An air plasma torch needs an insulating ring between electrode and nozzle that keeps the two in line and leads the air: all of it comes down round the electrode and must pass out into the surrounding cap, and a share must come back swirling to the nozzle's 0.9 mm orifice. Below the end face of an insulator (18 mm outside, 15 mm bore), the nozzle's 13.96 mm flange has its top 13 mm down and is pressed up with about 450 N, while the cap's bore is 17.5 mm from 5 mm down, with its floor 16 mm down. The electrode's 7.46 mm shank slides 2 mm up from rest and has a 10 mm collar that can sink to 7 mm down; it is expected to reach 150 to 200 °C, still to be tested, and 500 rings a year are needed.

The ring must insulate at perhaps 200 °C and still hold two copper parts on one axis. Polyimide keeps its shape at that heat. It is turned, with the nozzle's socket and the electrode's guide cut in one chucking.

- **Centring:** a 14 mm socket for the nozzle and a 7.5 mm guide for the electrode each have 0.04 mm of play when cold, so the two then stand within 0.04 mm of each other's axis. Polyimide grows by about 50 millionths per kelvin and copper by 17, so at 200 °C the plays reach 0.12 and 0.08 mm, and the axes may lie 0.10 mm apart. That is a ninth of the orifice's width; the heat test must also show whether the cut stays square with it. A 14.96 mm spigot finds the insulator's bore.
- **Air out:** four 2.5 mm holes, 20 mm² in all, lead from the 12.5 mm upper bore to the cap. The 16.5 mm outside leaves 0.5 mm all round for the way down.
- **Air in:** four 1 mm holes pass the axis by 3 mm, which makes the air swirl. Their 3.1 mm² is five times the orifice's area, so the orifice sets the flow.
- **Force:** an 18 mm flange bears on the insulator. The weakest section, at the large holes, takes 450 / 71 = 6.3 MPa.

CAD program (FreeCAD, mm):

```python
"""Diffuser. Its spigot stands in the insulator, its socket takes the nozzle, and the electrode slides in its bore. Four holes off the axis swirl the air.

z counts upward from the nozzle's tip; the insulator's end face, from which the brief measures down, lies at z = 30 (BODY_Z)."""

import FreeCAD as App
import Part
from FreeCAD import Vector

UP = Vector(0, 0, 1)
RIGHT = Vector(1, 0, 0)
LEAD_IN = 0.5
CENTRING = 0.04  # play on the diameter of nozzle, electrode and diffuser in their seats
NOZZLE_BORE = 9
NOZZLE_FLANGE = 14
NOZZLE_TOP = 17
ELECTRODE_D = 7.5
DIFFUSER_D, DIFFUSER_BORE, DIFFUSER_GUIDE, DIFFUSER_FLANGE, DIFFUSER_SPIGOT = 16.5, 12.5, (20.5, 23), 2.5, 3
SWIRL_HOLE = 1
SWIRL_OFF = 3
SWIRL_Z = 19
AIR_HOLE = 2.5
AIR_HOLE_Z = 25.5
BODY_D = 18
BODY_ROOM = 15
BODY_Z = 30


def turned(*points):
    """Revolves (radius, z) points about z."""
    corners = [Vector(r, 0, z) for r, z in points]
    face = Part.Face(Part.makePolygon(corners + corners[:1]))
    return face.revolve(Vector(0, 0, 0), UP, 360)


def radial(d, z, off=0):
    """Four holes from the middle outwards; their axes pass the middle by off."""
    hole = Part.makeCylinder(d / 2, BODY_D / 2, Vector(0, off, z), RIGHT)
    return [hole.rotated(Vector(0, 0, 0), UP, 90 * k) for k in range(4)]


low, flange, top, spigot = NOZZLE_TOP - 2, BODY_Z - DIFFUSER_FLANGE, BODY_Z + DIFFUSER_SPIGOT, (BODY_ROOM - CENTRING) / 2
ring = turned(
    # outside, upwards
    (DIFFUSER_D / 2, low),
    (DIFFUSER_D / 2, flange),
    (BODY_D / 2, flange),
    (BODY_D / 2, BODY_Z),
    (spigot, BODY_Z),
    (spigot, top - LEAD_IN),
    (spigot - 0.3, top),
    # bore, downwards
    (DIFFUSER_BORE / 2, top),
    (DIFFUSER_BORE / 2, DIFFUSER_GUIDE[1]),
    (ELECTRODE_D / 2, DIFFUSER_GUIDE[1]),
    (ELECTRODE_D / 2, DIFFUSER_GUIDE[0]),
    (NOZZLE_BORE / 2, DIFFUSER_GUIDE[0]),
    (NOZZLE_BORE / 2, NOZZLE_TOP),
    (NOZZLE_FLANGE / 2, NOZZLE_TOP),
    (NOZZLE_FLANGE / 2, low),
)
for hole in radial(SWIRL_HOLE, SWIRL_Z, SWIRL_OFF) + radial(AIR_HOLE, AIR_HOLE_Z):
    ring = ring.cut(hole)

result = ring
Part.show(result)
```
